The last bending link of a robot's wrist swings ±130° in a fork and carries the tool drive. The datum is where bend axis and tool axis cross. On the left, 30 mm out, a reducer's 50 mm output drives it with up to 51 Nm through eight M5 threads on a 30 mm circle; round it stands a boss of the fork, its face 32.5 mm out. On the right it turns on a fixed 40 mm journal with a 40 × 52 × 7 mm bearing and a 5 mm wide seal; the fork's cheek begins 44 mm out. In front it holds a second reducer, 70 mm across, its back 73 mm ahead, with twelve M3 screws on a 63 mm circle, and a gear cartridge of 41 mm seat whose flange lies 60 mm ahead, with four M4 screws on a 48 mm circle. Two mitre gears, 34 mm across, mesh at the datum in grease. Behind, 59 mm are free on the tool axis while the link stands straight. There the fork's bridge crosses, its axis parallel to the bend axis and 105 mm behind it; the link may touch the bridge's buffer, 39 mm in radius, only beyond ±130°, and never the head of the buffer's screw, which stands 46 mm out from the bridge's axis and so leaves the 59 mm. The payload adds 15 Nm. For zeroing, a sprung pin in the fork's right cheek, 35 mm behind the datum and 5 mm below it, seeks a notch in the link, and a setting key lies in a second notch and one of the tool flange. 400 a year.

Two hollow axes meet inside one closed grease room, so I cast it in A356 round a single angled core; milled from solid, most of the block would become chips. A barrel lies along the bend axis, and a round nose, 82 mm across, grows out of it and leaves 6 mm of wall round the front reducer.

Bores are machined from right, left and front. The left wall is 6 mm thick, with a 1.5 mm deep recess that centres the reducer's output and an O-ring groove round the screws. The eight M5 screws go in from inside, through the open right bore, before the journal. At 7 kN each and 0.1 friction they hold 8 × 7 × 0.1 × 15 = 84 Nm, against 51.

The right seat presses the bearing's outer ring and takes the seal outside it. Two threaded ports, above and behind, let grease be changed. A short tail carries a zeroing notch, and the nose another.

The part in CadQuery (millimetres):

```python
"""Swing body."""

import math
import cadquery as cq

FLANGE_X = 115
LEAD, SEAL_LEAD = 0.5, 0.8  # lead-in of milled seats, and of those that an O-ring enters
TIGHT = 0.012
GLAND_DEPTH, GLAND_WIDTH = 1.5, 2.6  # of the step or groove in which a 2 mm O-ring is squeezed
SPOT = 10  # how far above its face a spot facer starts to cut
BEARING_OUTSIDE, BEARING_WIDTH = 52, 7  # B6808
ZERO_NOTCH_R, ZERO_NOTCH_DEPTH = 2, 1
NOTCH_LIFT = ZERO_NOTCH_R - ZERO_NOTCH_DEPTH  # the axis of a notch lies so far above the face
CHEEK_OUT = 60
LONG_SEAT = 41
SEAL_WIDTH = 5
CARTRIDGE_TAP = 9.5
FLAT_UNIT_D = 70
FLAT_LENGTH = 30
FLAT_OUTPUT_D = 50
BEND_FACE = CHEEK_OUT - FLAT_LENGTH  # where the swing body meets the left reducer's output
FLANGE_T = 12
TWIST_UNIT_X = FLANGE_X - FLANGE_T - FLAT_LENGTH
SMALL_PLUG_D = 8
A5_GAUGE_AT = (-35, -5)  # x and z of the zeroing pin in the fork's right cheek
SWING_D, SWING_NOSE, SWING_HUB_R, SWING_SIDE = 82, 88, 38, 42
SWING_BEARING_DEPTH = SEAL_WIDTH + 1 + BEARING_WIDTH
BEND_O_RING = 40  # in the face that meets the left reducer's output, round its screws


def section(x, y0, y1, z, n, slope):
    """The outline across X at x: y0 to y1 wide at mid height, -z to z high. n: 2 an ellipse, 6 nearly square. Both halves lean in from the middle by slope, the draft."""
    y, half, lean = (y0 + y1) / 2, (y1 - y0) / 2, slope * z
    edges = []
    for high in (z, -z):
        fine = []
        for k in range(401):
            c = math.cos(k * math.pi / 400)
            rise = math.sin(k * math.pi / 400) ** (2 / n) if 0 < k < 400 else 0
            fine.append(cq.Vector(x, y + (half - lean * rise) * math.copysign(abs(c) ** (2 / n), c), high * rise))
        run = [0]
        for a, b in zip(fine, fine[1:]):
            run.append(run[-1] + (b - a).Length)
        points = [fine[0]]
        for k in range(1, 12):
            s = run[-1] * k / 12
            i = sum(r <= s for r in run) - 1
            points.append(fine[i] + (fine[i + 1] - fine[i]) * ((s - run[i]) / (run[i + 1] - run[i])))
        points.append(fine[-1])
        ways = [cq.Vector(0, -lean, way * high).normalized() * (run[-1] / 12) for way in (1, -1)]
        edges.append(cq.Edge.makeSpline(points, tangents=ways, parameters=list(range(13)), scale=False))
    return cq.Wire.assembleEdges(edges)


def tap(d, pitch, depth):
    """The tool for a tapped hole that goes down from the origin, with its pilot drill."""
    core, deep = (d - pitch) / 2, depth + 2 * pitch
    return (
        cq.Workplane("XZ")
        .polyline([
            (0, 1), (d / 2, 1), (d / 2, -depth), (core, -depth), (core, -deep),
            (0, -deep - core * math.tan(math.radians(20))),
        ])
        .close()
        .revolve(360, (0, 0, 0), (0, 1, 0))
        .val()
    )


# hub
hub = (
    cq.Workplane("XY")
    .placeSketch(
        cq.Sketch()
        .polygon([
            (0, -SWING_SIDE - 6), (SWING_HUB_R - 3, -SWING_SIDE - 6), (SWING_HUB_R, 0),
            (SWING_HUB_R - 3, BEND_FACE + 8), (0, BEND_FACE + 8), (0, -SWING_SIDE - 6),
        ])
        .vertices(">X")
        .fillet(100)
    )
    .revolve(360, (0, 0, 0), (0, 1, 0))
)

# tail for the zeroing notch
draft = math.tan(math.radians(1.5)) * math.hypot(1, 0.4)
steps = [k / 19 for k in range(20)]
tail = cq.Workplane(
    obj=cq.Solid.makeLoft([
        section(-42 + 20 * t, -SWING_SIDE - 6, -34 + 8 * t, 12 + 8 * t, 5, draft) for t in steps
    ])
)
fall = 30 * math.tan(math.radians(1.2))
tail_end = (
    cq.Workplane("XZ")
    .polyline([(-39.5, 0), (-39.5 + fall, 30), (-60, 30), (-60, -30), (-39.5 + fall, -30)])
    .close()
    .extrude(80, both=True)
)

# nose
nose = (
    cq.Workplane("XY")
    .placeSketch(
        cq.Sketch()
        .polygon([
            (0, 0), (0, 27), (40, 30), (64, SWING_D / 2),
            (SWING_NOSE, SWING_D / 2), (SWING_NOSE, 0), (0, 0),
        ])
        .vertices(cq.selectors.BoxSelector((39, 29, -1), (65, 42, 1)))
        .fillet(20)
    )
    .revolve(360, (0, 0, 0), (1, 0, 0))
)

part = hub.union(tail.cut(tail_end)).union(nose)

# right seats
bearing_r = (BEARING_OUTSIDE - TIGHT) / 2
right_seats = (
    cq.Workplane("XY")
    .polyline([
        (0, BEND_FACE - 6),
        (24, BEND_FACE - 6),
        (24, SWING_BEARING_DEPTH - SWING_SIDE),
        (bearing_r, SWING_BEARING_DEPTH - SWING_SIDE),
        (bearing_r, LEAD - SWING_SIDE),
        (bearing_r + LEAD, -SWING_SIDE),
        (48, -SWING_SIDE),
        (48, -SWING_SIDE - 10),
        (0, -SWING_SIDE - 10),
    ])
    .close()
    .revolve(360, (0, 0, 0), (0, 1, 0))
)

# left seats
left_seats = (
    cq.Workplane("XY")
    .polyline([
        (0, BEND_FACE),
        (FLAT_OUTPUT_D / 2, BEND_FACE),
        (FLAT_OUTPUT_D / 2, BEND_FACE + 1.5 - LEAD),
        (FLAT_OUTPUT_D / 2 + LEAD, BEND_FACE + 1.5),
        (44, BEND_FACE + 1.5),
        (44, BEND_FACE + 10),
        (0, BEND_FACE + 10),
    ])
    .close()
    .revolve(360, (0, 0, 0), (0, 1, 0))
)

# front seats
front_seats = (
    cq.Workplane("XY")
    .polyline([
        (10, 0),
        (10, LONG_SEAT / 2),
        (CHEEK_OUT - SEAL_LEAD, LONG_SEAT / 2),
        (CHEEK_OUT, LONG_SEAT / 2 + SEAL_LEAD),
        (CHEEK_OUT, 57 / 2),
        (TWIST_UNIT_X, 57 / 2),
        (TWIST_UNIT_X, FLAT_UNIT_D / 2),
        (SWING_NOSE - LEAD, FLAT_UNIT_D / 2),
        (SWING_NOSE, FLAT_UNIT_D / 2 + LEAD),
        (SWING_NOSE, 0),
    ])
    .close()
    .revolve(360, (0, 0, 0), (1, 0, 0))
)

part = part.cut(right_seats).cut(left_seats).cut(front_seats)

# O-ring groove
part = part.cut(
    cq.Workplane("XZ", origin=(0, BEND_FACE, 0))
    .circle((BEND_O_RING + 2 + GLAND_WIDTH) / 2)
    .circle((BEND_O_RING + 2 - GLAND_WIDTH) / 2)
    .extrude(GLAND_DEPTH)
)

# screw holes to the left reducer's output
part = part.cut(
    cq.Workplane("XZ", origin=(0, BEND_FACE + 1, 0))
    .polarArray(15, 0, 360, 8)
    .circle(5.5 / 2)
    .extrude(8)
)

# taps in the front seats
long_tap = tap(4, 0.7, CARTRIDGE_TAP)
case_tap = tap(3, 0.5, 7)
part = part.cut(
    cq.Workplane("YZ", origin=(CHEEK_OUT, 0, 0))
    .polarArray(48 / 2, 45, 360, 4)
    .eachpoint(lambda loc: long_tap.moved(loc), True)
)
part = part.cut(
    cq.Workplane("YZ", origin=(TWIST_UNIT_X, 0, 0))
    .polarArray(63 / 2, 15, 360, 12)
    .eachpoint(lambda loc: case_tap.moved(loc), True)
)

# grease taps, spot faced
grease_tap = (
    cq.Workplane("XY", origin=(0, 0, 35))
    .circle(14 / 2)
    .extrude(SPOT)
    .union(cq.Workplane("XY", origin=(0, 0, 35 - 12.5)).circle(SMALL_PLUG_D / 2).extrude(12.5 + SPOT))
)
part = part.cut(grease_tap).cut(grease_tap.rotate((0, 0, 0), (0, 1, 0), -90))

# zeroing notch in the tail; a ball mill leaves its end round
a5_notch = (
    cq.Workplane("XY", origin=(A5_GAUGE_AT[0] - 11, -SWING_SIDE - NOTCH_LIFT, A5_GAUGE_AT[1]))
    .moveTo(-1, 0)
    .lineTo(-1, ZERO_NOTCH_R)
    .lineTo(14 + 0.01, ZERO_NOTCH_R)
    .tangentArcPoint((14 + ZERO_NOTCH_R, 0.01), relative=False)
    .lineTo(14 + ZERO_NOTCH_R, 0)
    .close()
    .revolve(360, (0, 0, 0), (1, 0, 0))
)

# zeroing notch in the nose
nose_notch = (
    cq.Workplane("YZ", origin=(SWING_NOSE - 8, SWING_D / 2 + NOTCH_LIFT, 0))
    .circle(ZERO_NOTCH_R)
    .extrude(8 + 1)
)

result = part.cut(a5_notch).cut(nose_notch)
```
